This is the left wall of a clothes drawer that runs on ball slides. Heights are from the lower edge of the drawer's front, depths from the front's inner face.

- Front, 223 high: it sends back two 34 mm cam bolts at heights 63 and 159, and two 8 x 30 dowels at 95 and 127, all 8 mm inside the wall's outer face.
- Slide: lies on the outer face, held by 6.3 mm Euro screws at height 111 and depths 37, 229 and 421. They reach 9.3 mm into the wall.
- Base: 4 mm thick, underside at 33. It reaches 7.5 mm into the wall.
- Back: 16 mm thick, its rear face at depth 450. Two 4 mm countersunk screws enter it through the wall at heights 63 and 159.

The drawer holds 10 kg, so the wall passes 50 N to its slide. The buyer assembles it with a screwdriver. Three a chest, 15,000 a year.

Holes come in from both faces, so thickness is the first choice. In 16 mm MDF the groove for the base takes 8 mm and leaves half the board. The slide's 5 mm holes go 11 deep and leave 5 mm, so no screw shows among the clothes.

The wall is sawn to 450 mm from painted strip with R1 edges. It is 170 mm high, from height 15 to 185, within the front's outline.

The groove is 4.4 mm wide, 0.4 more than the base, and runs the full length, so the base slides in from the rear before the back is fitted. At the front edge, two 15.25 mm cam bores open inward, 34 mm from the end, where a screwdriver reaches them. Two dowel holes between them locate the wall.

At the rear, two 4.5 mm holes are countersunk from outside, which keeps the screw heads out of the narrow space beside the slide.

The part in FreeCAD (millimetres):

```python
"""Drawer left side."""

import FreeCAD as App
import Part
from FreeCAD import Vector

EDGE_R = 1
GROOVE_PLAY = 0.4
WALL, BOX_H, BOX_D, BOX_LOW = 16, 170, 450, 15
BASE_T = 4
BASE_Z = BOX_LOW + 18
BASE_GROOVE_DEEP = 8
BOX_CAM_Z, BOX_DOWEL_Z, SLIDE_Z = (63, 159), (95, 127), 111
SLIDE_SET_IN = 2
DRAWER_HOLES = (35, 227, 419)
BASE_GROOVE_W = BASE_T + GROOVE_PLAY
CAM_BORE = 15.25
CAM_REACH = 34
CAM_BELOW_AXIS = 4.5
SYSTEM_HOLE = 5
DRAWER_DEEP = 11
DOWEL_D = 8
EDGE_DEEP = 20
SCREW_HEAD = 8
SCREW_HOLE = 4.5

MID_Y, MID_Z = BOX_D / 2, BOX_LOW + BOX_H / 2  # centre of the board in the drawer

front = -BOX_D / 2
inner = WALL / 2
outer = -WALL / 2

X, Y = Vector(1, 0, 0), Vector(0, 1, 0)

side = Part.makeBox(WALL, BOX_D, BOX_H, Vector(outer, front, -BOX_H / 2))
side = side.makeFillet(EDGE_R, [e for e in side.Edges if e.BoundBox.YLength > BOX_D / 2])

# groove for the base
side = side.cut(
    Part.makeBox(
        2 * BASE_GROOVE_DEEP,
        BOX_D,
        BASE_GROOVE_W,
        Vector(WALL / 2 - BASE_GROOVE_DEEP, front, BASE_Z - MID_Z),
    )
)

# cams, bolts and dowels of the front joint
for z in BOX_CAM_Z:
    cam = Vector(inner, CAM_REACH - MID_Y, z - MID_Z)
    side = side.cut(Part.makeCylinder(CAM_BORE / 2, WALL / 2 + CAM_BELOW_AXIS, cam, -X))
    side = side.cut(Part.makeCylinder(DOWEL_D / 2, CAM_REACH, Vector(0, front, z - MID_Z), Y))
for z in BOX_DOWEL_Z:
    side = side.cut(Part.makeCylinder(DOWEL_D / 2, EDGE_DEEP, Vector(0, front, z - MID_Z), Y))

# slide screws, and countersunk screws into the back
for y in DRAWER_HOLES:
    screw = Vector(outer, SLIDE_SET_IN + y - MID_Y, SLIDE_Z - MID_Z)
    side = side.cut(Part.makeCylinder(SYSTEM_HOLE / 2, DRAWER_DEEP, screw, X))
for z in BOX_CAM_Z:
    screw = Vector(outer, BOX_D - WALL / 2 - MID_Y, z - MID_Z)
    side = side.cut(Part.makeCylinder(SCREW_HOLE / 2, WALL, screw, X))
    side = side.cut(Part.makeCone(SCREW_HEAD / 2, 0, SCREW_HEAD / 2, screw, X))

result = side.removeSplitter()
Part.show(result)
```
